Corner post of a storage tower that holds thirteen drawers of sheet metal. 160 are needed a year.

- It stands on a foot plate whose top is 25 mm above the floor, and carries a flange whose underside is 3400 mm above the floor.
- Thirteen drawer tracks, each 50 mm high, are welded to its inner face. Their middles start 850 mm above the floor and follow at 195 mm pitch.
- Each track brings up to 8.4 kN, acting 80 mm inward from that face.
- Two horizontal rails, 150 mm square, butt against a neighbouring face with their middles at 325 and 3325 mm.
- Foot and top are held sideways.
- Indoors, with metal dust.

The post carries 13 x 8.4 = 109 kN, off its centre, and needs flat faces for a lot of welding. I take square tube, 150 x 150 x 4 in S235, sawn to 3375 mm, which is the distance from foot plate to flange. The width matches the rails, so their side walls line up with the post's. The flat of the face is only 134 mm wide, though, and those walls stand over its rounded corners: the gap there, 1 mm at the wall's inside and 8 mm at its outside, must be filled with weld.

The section has about 2290 mm², so the direct stress is 48 MPa. The load acts 80 + 75 = 155 mm from the centre. Because the tracks are spread over most of the height, their moments largely cancel, and about 4 kN m remains below the lowest one. That adds some 38 MPa. The sum is little more than a third of yield, so a thicker wall would only add mass. An open channel would twist under loads that all come from one side.

There are no holes: everything is welded on, and a saw cut at each end finishes the piece.

The part in build123d (millimetres):

```python
"""Tower post, along z from its lower end, which stands 25 mm above the floor."""

from collections import namedtuple
from build123d import *

Tube = namedtuple("Tube", "w h wall r")
Slab = namedtuple("Slab", "w h t")
SOLE = Slab(400, 300, 25)
TOWER_TUBE = Tube(150, 150, 4, 8)
TOWER_HEIGHT = 3400
TOWER_SOLE = Slab(300, 300, SOLE.t)


def hollow(tube):
    with BuildSketch() as s:
        RectangleRounded(tube.w, tube.h, tube.r)
        RectangleRounded(tube.w - 2 * tube.wall, tube.h - 2 * tube.wall, tube.r - tube.wall, mode=Mode.SUBTRACT)
    return s.sketch


tube = TOWER_TUBE
length = TOWER_HEIGHT - TOWER_SOLE.t

with BuildPart() as p:
    extrude(hollow(tube), length)

result = p.part
```
